Two drawers a year, one for a battery and one for a hydraulic pack, share this tray. Datum: middle of its underside, y toward the front.

- Telescopic slides stand 790 apart. Each takes three M8 screws at y = −220, 0 and 220, height 32.
- The front panel stands at y = 280. It has two M8 screws at x = ±200, height 55, and two handles with M8 screws at x = ±236 and ±364, height 115.
- A connector sits at the back, y = −280, on two M5 screws at x = −315 and −225, height 70.
- Contents: 240 kg, spread over the floor; 300 kg in all. The bay's floor is 6 below the tray.
- A crane must be able to lift the loaded tray off by slings.

A folded pan gives the floor and four stiff sides in one piece. I laser-cut it from 4 mm S235 and fold it to 790 × 560 × 140, with an inside radius of 5.

The floor carries 2,350 N over 0.44 m², or 5.3 kPa. As a plate resting on its four edges it sags 0.077 × 0.0053 × 560⁴ / (210,000 × 4³) = 3 mm, which stays clear of the bay's floor.

Each side has three 9 mm holes for the slide and two 30 mm sling holes at height 105. Above each remain 20 mm of steel. If only two slings pull, that is 1,470 / (2 × 20 × 4) = 9 MPa in shear.

The connector's M5 threads are cut straight into the back, with five turns. The pack's tray simply leaves them empty.

The model, in CadQuery:

```python
"""Drawer tray."""

import cadquery as cq

PORT_Z0 = 76
TRAY, TRAY_T, TRAY_R, TRAY_Z = (790, 560, 140), 4, 5, PORT_Z0 + 6
SLING_D, SLING_HOLES = 30, [(v * 220, 105) for v in (-1, 1)]  # in both sides of a tray
SLIDE_H = 76
SLIDE_Z = PORT_Z0 + SLIDE_H / 2
TRAY_SCREW_YS = (-220, 0, 220)
HANDLE_PITCH = 128
HANDLE_U = 300
HANDLE_Z = 115
PLUG_AT = (-270, 70)
PLUG_SCREWS = [(u * 45, 0) for u in (-1, 1)]  # M5
TRAY_SCREW_US = (-200, 200)
TRAY_SCREW_Z = 55
CLEAR = {3: 3.4, 4: 4.5, 5: 5.5, 6: 6.6, 8: 9, 10: 11, 12: 13.5, 16: 17.5, 20: 22}


def folded(plane, across, length, depth, thickness, radius):
    """A plate with two opposite sides folded up, centred along its length."""
    edge = radius + thickness
    outer = across / 2
    inner = outer - thickness
    flat = outer - edge
    return (
        cq.Workplane(plane)
        .moveTo(-outer, depth)
        .lineTo(-outer, edge)
        .tangentArcPoint((-flat, 0), relative=False)
        .lineTo(flat, 0)
        .tangentArcPoint((outer, edge), relative=False)
        .lineTo(outer, depth)
        .lineTo(inner, depth)
        .lineTo(inner, edge)
        .tangentArcPoint((flat, thickness), relative=False)
        .lineTo(-flat, thickness)
        .tangentArcPoint((-inner, edge), relative=False)
        .lineTo(-inner, depth)
        .close()
        .extrude(length / 2, both=True)
    )


def pan(width, height, depth, thickness, radius):
    """A sheet with four sides folded up, notched square at the corners."""
    edge = radius + thickness
    sides = folded("XZ", width, height - 2 * edge, depth, thickness, radius)
    ends = folded("YZ", height, width - 2 * edge, depth, thickness, radius)
    return sides.union(ends)


HANDLE_US = [u * HANDLE_U + v * HANDLE_PITCH / 2 for u in (-1, 1) for v in (-1, 1)]

back_holes = (
    cq.Workplane("XZ")
    .pushPoints([(u, TRAY_SCREW_Z) for u in TRAY_SCREW_US] + [(u, HANDLE_Z) for u in HANDLE_US])
    .circle(CLEAR[8] / 2)
    .extrude(-TRAY[1])
)
plug_holes = (
    cq.Workplane("XZ")
    .center(*PLUG_AT)
    .pushPoints(PLUG_SCREWS)
    .circle(5 / 2)
    .extrude(TRAY[1])
)
slide_holes = (
    cq.Workplane("YZ")
    .pushPoints([(y, SLIDE_Z - TRAY_Z) for y in TRAY_SCREW_YS])
    .circle(CLEAR[8] / 2)
    .extrude(TRAY[0], both=True)
)
sling_holes = (
    cq.Workplane("YZ")
    .pushPoints(SLING_HOLES)
    .circle(SLING_D / 2)
    .extrude(TRAY[0], both=True)
)

result = (
    pan(*TRAY, TRAY_T, TRAY_R)
    .cut(back_holes)
    .cut(plug_holes)
    .cut(slide_holes)
    .cut(sling_holes)
)
```
